A floor-standing industrial robot needs a plate on the front of its turret that carries its name, ratings and serial number.

- It lies in a milled recess, 90 mm wide and 118 mm high, with 6 mm corner radii.
- Four M3 threads, 6 mm deep, are ready in the recess. From its centre they lie 37 mm to either side and 51 mm up and down.
- The plate must stay flat and readable in a dusty workshop, and people will brush against it.
- It carries no load.
- 200 a year.

Nothing loads this plate, so it only has to stay flat between its screws, resist damp and keep its lettering readable. I take 1.5 mm aluminium sheet, 5052, laser-cut and painted black.

The outline is 88 × 116 mm, which leaves 1 mm all round in the recess, so paint on either piece doesn't make it bind. Its corners have a 5 mm radius, to follow the recess. The four holes are 3.4 mm for M3 screws, and the 0.4 mm of play takes up the error of the threads' positions. Tumbling after cutting takes off the sharp edge that a hand or a cleaning cloth would catch.

Cut and painted alone, the plate would be blank, without the name, ratings and serial number that it is there to carry. So after painting I have them laser-engraved through the black to the bright aluminium, in characters at least 3 mm high. Lettering cut through the paint doesn't rub off as print would when people brush against it or wipe off the dust. The name and ratings are the same on every plate; the serial number is the robot's own. The engraving takes off only paint, so the program's solid doesn't show it.

CAD program (build123d, mm):

```python
"""Rating plate."""

from build123d import *

CLEAR = {3: 3.4, 4: 4.5, 5: 5.5, 6: 6.6, 8: 9, 10: 11, 12: 13.5, 16: 18}


def both(points):
    return [(x, side * y) for x, y in points for side in (1, -1)]


RATING_W = 88
RATING_H = 116
RATING_T = 1.5
RATING_SCREWS = both([(-37, 51), (37, 51)])
w = RATING_W
h = RATING_H
t = RATING_T
r = 5
holes = [(CLEAR[3], RATING_SCREWS)]

with BuildPart() as part:
    with BuildSketch():
        RectangleRounded(w, h, r)
        for d, points in holes:
            with Locations(*points):
                Circle(d / 2, mode=Mode.SUBTRACT)
    extrude(amount=t)  # painted black, then name, ratings and serial number are laser-engraved through the paint

result = part.part
```
